This is the vacuum chamber of a right-angle valve. A plate inside it closes the axial port. 1,500 are needed a year.

Heights are from the joint face with the actuator, on the axial port's axis.
- Two ISO 2861 KF40 ports at 90 degrees. Their axes cross at 42.5 mm, and each face is 65 mm from the crossing.
- Flat seat at 64 mm, facing the joint, round a 40 mm port. The plate is 52.5 mm across, enters from the joint and moves 13 mm. Its rubber ring touches between 41 and 48 mm diameter.
- A flange closes the joint: 61.95 mm across and 3 mm thick, then 53.9 mm across up to 5.5 mm. A 54 x 2 O-ring lies round the smaller part.
- Four M5 screws on a 53 mm square reach 10 mm in and carry up to 270 N each.
- High vacuum to 3 bar gauge; bake at 150 °C.
- At most 75 mm wide and 0.4 kg.

The mass limit settles the metal. About 125 cm³ weighs 0.34 kg in aluminium and 1.0 kg in steel, so it is 6063-T6. An extruded profile with a rib leaves material for the side neck. Both necks and bores are then turned, and the rib's root stays as a front face raised by 0.8 mm.

The block is 65 mm square with a 61 mm chamber, which gives the 52.5 mm plate 4.25 mm of gas passage all round. The thinnest chamber wall is 2 mm: 0.3 × 30.5 / 2 = 4.6 MPa at 3 bar.

The mouth is stepped. The flange sits 3 mm deep in a 62 mm bore. Behind it a gland 1.5 mm high squeezes the 2 mm ring by 25%. The 54 mm throat lets the plate through, then widens by a taper into the chamber.

The port's edge at the seat has a 0.3 mm radius. The screw holes are blind, tapped 12 mm deep, so no thread opens into the vacuum.

The model, in CadQuery:

```python
"""Body."""

from math import radians, tan
import cadquery as cq

SIDE, CORNER_R = 65, 5
BODY_H = 70
RIB_W, RIB_H, RIB_FLANK = 52, 0.8, 1.2  # raised front face, the root of the extrusion's rib
TOP_CHAMFER, SEAM_CHAMFER, EDGE = 0.5, 0.3, 0.5
HALF = SIDE / 2
FRONT = HALF + RIB_H
KF_D, KF_RIM, KF_TAPER, KF_RECESS_D, KF_RECESS_H, KF_REACH = 55, 3, 15, 41.2, 2.5, 65
LAND_D, LAND_H = 46, 0.1  # inside the sealing land the face falls gently to the recess, without a step
RECESS_CHAMFER = 0.3  # breaks the recess's edge and leads the centring ring in
NECK_D, NECK_R, FLANGE_R, PORT_D, PORT_Z = 44.5, 2, 1.5, 40, 42.5
FLARE_D, FLARE_AT = 42, 33
CHAMBER_D, CHAMBER_Z, THROAT_D, THROAT_Z, SEAT_Z = 61, 11.5, 54, 8, 64
BONNET_D = 62
BONNET_T = 3
GLAND_D = 59.4
GLAND_H = 1.5
SEAT_R = 0.3
SCREW_PITCH = 53
SCREW_D = 5
TAP_L = 12
CORE_D = 4.2
CORE_L = 15
CORNERS = [(x * SCREW_PITCH / 2, y * SCREW_PITCH / 2) for x, y in ((1, 1), (-1, 1), (-1, -1), (1, -1))]


def neck(root):
    """A KF40 neck and flange, measured from the crossing of the port axes."""
    rim, foot = KF_REACH - KF_RIM, NECK_D + 2 * NECK_R + 0.5
    back = rim - (KF_D - NECK_D) / 2 * tan(radians(KF_TAPER))
    return [(KF_D - 0.4, KF_REACH), (KF_D, KF_REACH - 0.2), (KF_D, rim, EDGE), (NECK_D, back, FLANGE_R), (NECK_D, root, NECK_R), (foot, root), (foot, root - 1)]


KF_MOUTH = [(LAND_D, KF_REACH), (KF_RECESS_D + 2 * RECESS_CHAMFER, KF_REACH - LAND_H), (KF_RECESS_D, KF_REACH - LAND_H - RECESS_CHAMFER),
            (KF_RECESS_D, KF_REACH - KF_RECESS_H), (PORT_D + 0.4, KF_REACH - KF_RECESS_H), (PORT_D, KF_REACH - KF_RECESS_H - 0.2)]
FLARE = [(PORT_D, FLARE_AT), (FLARE_D, FLARE_AT - 2), (FLARE_D, PORT_D / 2)]
MOUTH = [(BONNET_D, 0), (BONNET_D, BONNET_T), (GLAND_D, BONNET_T), (GLAND_D, BONNET_T + GLAND_H), (THROAT_D, BONNET_T + GLAND_H)]
CHAMBER = [(THROAT_D, THROAT_Z), (CHAMBER_D, CHAMBER_Z), (CHAMBER_D, SEAT_Z), (PORT_D, SEAT_Z, SEAT_R), (PORT_D, PORT_Z + KF_REACH)]


def section(corners):
    """The half section that a turned outline encloses."""
    points = [(c[0] / 2, c[1]) for c in corners]
    half = cq.Sketch().polygon([*points, points[0]])
    for d, z, radius in (c for c in corners if len(c) == 3):
        half = half.reset().vertices(cq.selectors.NearestToPointSelector((d / 2, z, 0))).fillet(radius)
    return half.reset()


def turned(corners):
    """The solid between an outline and the Z axis."""
    half = section([(0, corners[0][1]), *corners, (0, corners[-1][1])])
    return cq.Workplane("XZ").placeSketch(half).revolve(360, (0, 0, 0), (0, 1, 0))


def axial(part):
    """Sets a port's solid on the top port's axis."""
    return part.translate((0, 0, PORT_Z))


def side(part):
    """Sets a port's solid on the side port's axis, towards the front."""
    return part.rotate((0, 0, 0), (1, 0, 0), 90).translate((0, 0, PORT_Z))


profile = (
    cq.Workplane("XY")
    .box(SIDE, SIDE, BODY_H, centered=(True, True, False))
    .edges("|Z")
    .fillet(CORNER_R)
)
rib = (
    cq.Workplane("XY")
    .polyline([(-RIB_W / 2 - RIB_FLANK, -HALF), (-RIB_W / 2, -FRONT), (RIB_W / 2, -FRONT), (RIB_W / 2 + RIB_FLANK, -HALF)])
    .close()
    .extrude(BODY_H)
)

body = (
    cq.Workplane("XY")
    .box(SIDE + 2, SIDE + 2, BODY_H, centered=(True, True, False))
    .edges("|Z")
    .fillet(CORNER_R + 1)
    .faces(">Z")
    .edges()
    .chamfer(TOP_CHAMFER + 1)  # runs on across the raised face
    .faces("<Z")
    .edges()
    .chamfer(SEAM_CHAMFER + 1)
    .intersect(profile.union(rib))
)
body = body.union(axial(turned(neck(BODY_H - PORT_Z)))).union(side(turned(neck(FRONT))))
body = (
    body.cut(turned(MOUTH + CHAMBER))
    .cut(axial(turned(KF_MOUTH)))
    .cut(side(turned(KF_MOUTH + FLARE)))
)
body = (
    body.cut(cq.Workplane("XY").pushPoints(CORNERS).circle(SCREW_D / 2).extrude(TAP_L))
    .cut(cq.Workplane("XY").pushPoints(CORNERS).circle(CORE_D / 2).extrude(CORE_L))
)

result = body
```
